Rear half of a toy robot's hollow leg-and-torso column. Datum: x from the middle, y rearward, z up; foot pivot at y 0, z 50.

- Front half: meets at y 1. Shared half-outline (x, z): 14,63; 14,77; 12.5,83.5; 31,83.5; 31,61; 38.7,61; 38.7,101; 36,120; 28.5,147; 30,166; 32.4,181; 12.7,181; 12.7,163. Its 2.6 x 8 screws, heads at y -3.2, are at x ±9.5, z 72; ±25, 126; ±14, 152.
- Drive tang inside: x 0.5 to 4.7, up to y 3.9 and z 82.
- Chest: 3 mm pin at y 4, z 202. Its lugs reach x ±16.2.
- A 2.5 mm pin each side, at y 15.9, z 203.7, works a slider from x 27.7 to 31.1.
- Upright stop: gearbox top, z 66.5, behind y 6.3, within x ±13.5.
- A 1.6 mm cable enters at x -10.3, z 63 and leaves at x -22.2, z 181.

Load: 30 N rearward at the chest pin. 200,000 yearly.

I mould this half in ABS as a 5 mm deep tray with 2 mm walls, drawn rearward, with side slides for the pin holes.

The push sets the stop. 30 N × 152 mm = 4.6 N·m about the foot pivot, so two spurs reach back to y = 20 and land on the gearbox. Even at that lever they share 230 N. Each is 3 mm wide but runs up the back to z = 106, so it is deep where it joins the tray.

Two posts, 4 mm wide and 8 mm deep at their foot, carry the chest pin outside its lugs. Bending there is 30 × 21/2/43 = 7 MPa. Each post also carries the crank, with a boss out to x = 27.4 that supports the slider's pin.

Screw bosses pass the split and key into the front half. Ribs stiffen the waist, guide the tang and leave the cable a path. I still expect local stress to pass ABS's long-term 21 MPa somewhere between 19 and 28 N, so a held push must be tested.

CAD program (CadQuery, mm):

```python
"""Column back."""

import math
import cadquery as cq

WALL = 2.0
DRAFT, RIB_DRAFT, ROUND_DRAFT = 1.0, 0.6, 0.9
SLIM_BOSS = 5.2
PILOT = 2.1
GRIP = 0.04  # a pressed bore under its pin; each such pin is knurled, and the knurl stands about 0.1 a side proud
PIVOT = 3.0
BAR_PIN = 2.5
NECK = (4, 202)  # chest on column
EAR_X = (16.5, 20.5)  # x from and to of the posts that carry the chest pin
EAR_R = 4.5
CRANK, CRANK_LEAN = 12, 82  # the column's crank pin: radius, and degrees back from upright
CRANK_PIN = (NECK[0] + CRANK * math.sin(math.radians(CRANK_LEAN)), NECK[1] + CRANK * math.cos(math.radians(CRANK_LEAN)))
SLIDER_X = (27.7, 31.1)
CRANK_FACE = SLIDER_X[0] - 0.25  # the end of the boss round the crank pin
CASE_TOP = 66.5
COLUMN_Y = (-4, 1, 6)  # face, split, back
COLUMN = [(14, 63), (14, 77), (12.5, 83.5, 1.2), (31, 83.5), (31, 61), (38.7, 61), (38.7, 101), (36, 120), (28.5, 147), (30, 166), (32.4, 181), (12.7, 181), (12.7, 163)]
COLUMN_SCREWS = [(9.5, 72), (25, 126), (14, 152)]  # (x, z)
SPUR_X, SPUR_TIP = (10, 13), 20  # the two spurs that land on the gearbox and stop the column upright


def spot(axis, u, v, w):
    return cq.Vector(*{"x": (w, u, v), "y": (u, w, v)}[axis])


def rect(u0, u1, v0, v1):
    return [(u0, v0), (u1, v0), (u1, v1), (u0, v1)]


def square(u, v, wide, high):
    return rect(u - wide / 2, u + wide / 2, v - high / 2, v + high / 2)


def sym(half):
    """An outline or a set of points with its mirror image in x."""
    return list(half) + [(-p[0], *p[1:]) for p in reversed(half) if p[0]]


def both(*solids):
    return [s for solid in solids for s in (solid, solid.mirror("YZ"))]


def group(*solids):
    """Several solids on one workplane, to be joined or cut together."""
    return cq.Workplane("XY").newObject(list(solids))


def polar(centre, r, degrees):
    return (centre[0] + r * math.cos(math.radians(degrees)), centre[1] + r * math.sin(math.radians(degrees)))


def corners(outline):
    """Each corner with its radius and the directions that lead in and out."""
    points = [cq.Vector(p[0], p[1]) for p in outline]
    for k, p in enumerate(points):
        yield p, (*outline[k], 0)[2], (p - points[k - 1]).normalized(), (points[(k + 1) % len(points)] - p).normalized()


def inset(outline, d):
    hand = math.copysign(1, sum(a[0] * b[1] - a[1] * b[0] for a, b in zip(outline, outline[1:] + outline[:1])))
    out = []
    for p, r, a, b in corners(outline):
        q = p + cq.Vector(-a.y - b.y, a.x + b.x) * (hand * d / (1 + a.dot(b)))
        out.append((q.x, q.y, r and max(r - d * math.copysign(1, hand * a.cross(b).z), 0.1)))
    return out


def around(*circles):
    """The outline of a band laid anticlockwise round circles (u, v, radius)."""
    normal = lambda a, b: math.degrees(math.atan2(b[1] - a[1], b[0] - a[0]) - math.acos((a[2] - b[2]) / math.dist(a[:2], b[:2])))
    out = []
    for k, c in enumerate(circles):
        start = normal(circles[k - 1], c)
        turn = (normal(c, circles[(k + 1) % len(circles)]) - start) % 360
        out += [(*polar(c, c[2] / math.cos(math.radians(turn / 4)), start + turn * f), c[2]) for f in (0.25, 0.75)]
    return out


def sketch(axis, outline, level):
    runs = []
    for p, r, a, b in corners(outline):
        run = [p]
        if r:
            turn = a.getAngle(b)
            t = r * math.tan(turn / 2)
            run = [p - a * t, p + (b - a).normalized() * (r / math.cos(turn / 2) - r), p + b * t]
        runs.append([spot(axis, q.x, q.y, level) for q in run])
    edges = []
    for run, after in zip(runs, runs[1:] + runs[:1]):
        if len(run) == 3:
            edges.append(cq.Edge.makeThreePointArc(*run))
        if (run[-1] - after[0]).Length > 1e-5:
            edges.append(cq.Edge.makeLine(run[-1], after[0]))
    return cq.Wire.assembleEdges(edges)


def lofted(axis, *levels):
    """A ruled loft through (outline, level) pairs."""
    return cq.Solid.makeLoft([sketch(axis, outline, level) for outline, level in levels], True)


def prism(axis, outline, a, b, draft=DRAFT):
    """The outline at a, extruded to b, narrowing by the draft."""
    if not draft:
        return cq.Solid.extrudeLinear(sketch(axis, outline, a), [], spot(axis, 0, 0, b - a))
    return lofted(axis, (outline, a), (inset(outline, abs(b - a) * math.tan(math.radians(draft))), b))


def peg(axis, at, d, a, b, draft=ROUND_DRAFT):
    """A round of diameter d at a, narrowing toward b by the draft."""
    start, way, length = spot(axis, *at, a), spot(axis, 0, 0, b - a), abs(b - a)
    if not draft:
        return cq.Solid.makeCylinder(d / 2, length, start, way)
    return cq.Solid.makeCone(d / 2, d / 2 - length * math.tan(math.radians(draft)), length, start, way)


def boss(axis, at, tip, root, d):
    return peg(axis, at, d, tip, root, -ROUND_DRAFT)


def bore(axis, at, d, a, b):
    return peg(axis, at, d, a, b, 0)


def mouth(axis, at, d, a, b, lead=0.3, draft=0):
    """A bore from a to b with a lead-in at a."""
    way = math.copysign(1, b - a)
    return peg(axis, at, d, a - way * 0.1, b, draft).fuse(peg(axis, at, d + 2 * lead + 0.2, a - way * 0.1, a + way * (lead + 0.15), 45))


def pilot(axis, at, a, b, d=PILOT):
    """The tapered hole of a tapping screw, which has its size 3 deep."""
    return mouth(axis, at, d + 0.1, a, b, draft=ROUND_DRAFT)


def slab(profile, x0, x1, base, draft=DRAFT):
    """A side profile between x0 and x1, its flanks leaning in from the level base along y."""
    along, across = zip(*profile)
    far = max(along, key=lambda w: abs(w - base))
    way = math.copysign(1, far - base)
    plan = rect(x0, x1, min(across) - 3, max(across) + 3)
    return prism("x", profile, x0 - 1, x1 + 1, 0).intersect(prism("y", plan, base - way * 0.01, far + way, draft))


def blade(profile, x0, x1, level, draft=RIB_DRAFT):
    """A side profile between x0 and x1, its flanks leaning in both ways from the level of the parting."""
    across = [p[1] for p in profile]
    plan = rect(x0, x1, min(across) - 3, max(across) + 3)
    narrow = inset(plan, 30 * math.tan(math.radians(draft)))
    return prism("x", profile, x0 - 1, x1 + 1, 0).intersect(lofted("y", (narrow, level - 30), (plan, level), (narrow, level + 30)))


TANG_SLOT = rect(0.3, 4.9, 60, 68)
LOOM_NOTCHES = [(-10.3, 63, 4.4), (-22.2, 181, 2.6)]  # x, z and width where the lamp cable enters and leaves

face, split, back = COLUMN_Y
tray = prism("y", sym(COLUMN), split, back)
room = prism("y", inset(sym(COLUMN), WALL), split - 0.1, back - WALL)
rear = group(tray).cut(group(room))

for profile in ([(split, 179.4), (back - 1, 179.4), (back - 1, 160), (back + 0.3, 160), (back + 3, 181), (NECK[0] + 3, 199), (split, 199)], around((*NECK, EAR_R), (*CRANK_PIN, 3.2))):  # neck posts, with the crank
    rear = rear.union(group(*both(blade(profile, *EAR_X, split))))

ribs = ((-27, 84.5, 118), (-16, 84.5, 134), (-9, 134, 162), (-5, 126, 162), (-0.6, 111, 162), (5.8, 111, 162), (9, 111, 162), (19.8, 84.5, 164), (27, 84.5, 118))  # x, z from, z to; the cable winds between them
spur = [(back - 0.5, CASE_TOP - 0.1), (SPUR_TIP, CASE_TOP + 0.05), (SPUR_TIP, CASE_TOP + 4), (back + 7, 84), (back + 0.4, 106), (back - 0.5, 106.1)]
rear = (
    rear.union(group(*[prism("y", rect(x - 0.7, x + 0.7, low, top), back - 1, split + 0.2) for x, low, top in ribs]))
    .union(group(*both(*[prism("y", square(x, 171.5, 1.4, 17), back - 1, split + 0.2) for x in (EAR_X[0] + 0.7, EAR_X[1] - 0.7)])))  # ribs under the posts
    .union(group(*both(peg("x", CRANK_PIN, 6.1, EAR_X[1] - 1, CRANK_FACE))))
    .union(group(*both(slab(spur, *SPUR_X, back - 0.5, RIB_DRAFT))))
    .cut(group(*both(mouth("x", CRANK_PIN, BAR_PIN - GRIP, CRANK_FACE, 10)), bore("x", NECK, PIVOT - GRIP, 10, 25), bore("x", NECK, PIVOT + 0.05, -25, -10)))
    .union(group(*[prism("y", rect(x, x + 1.4, 64, 82), back - 1, split) for x in (-1.2, 5)]))  # guides for the gear's tang
    .union(group(*[prism("y", rect(x - 0.8, x + 0.8, low, 112), back - 1, split + 0.1) for x, low in ((-9, 75), (-0.6, 81), (5.8, 81), (9, 75))]))  # ribs through the waist
    .union(group(*both(prism("y", square(*COLUMN_SCREWS[0], 7, 3.6), back - 1, split))))
    .cut(group(prism("y", TANG_SLOT, split - 1, back - WALL, RIB_DRAFT)))
)

for at in COLUMN_SCREWS:
    rear = rear.union(group(*both(boss("y", at, face + 2.6, back - 1, SLIM_BOSS))))
    rear = rear.cut(group(*both(pilot("y", at, face + 2.6, back - 0.65))))

rear = rear.cut(group(*[prism("y", square(*notch, 5), split - 1, split + 2.6, RIB_DRAFT) for notch in LOOM_NOTCHES]))

result = rear
```
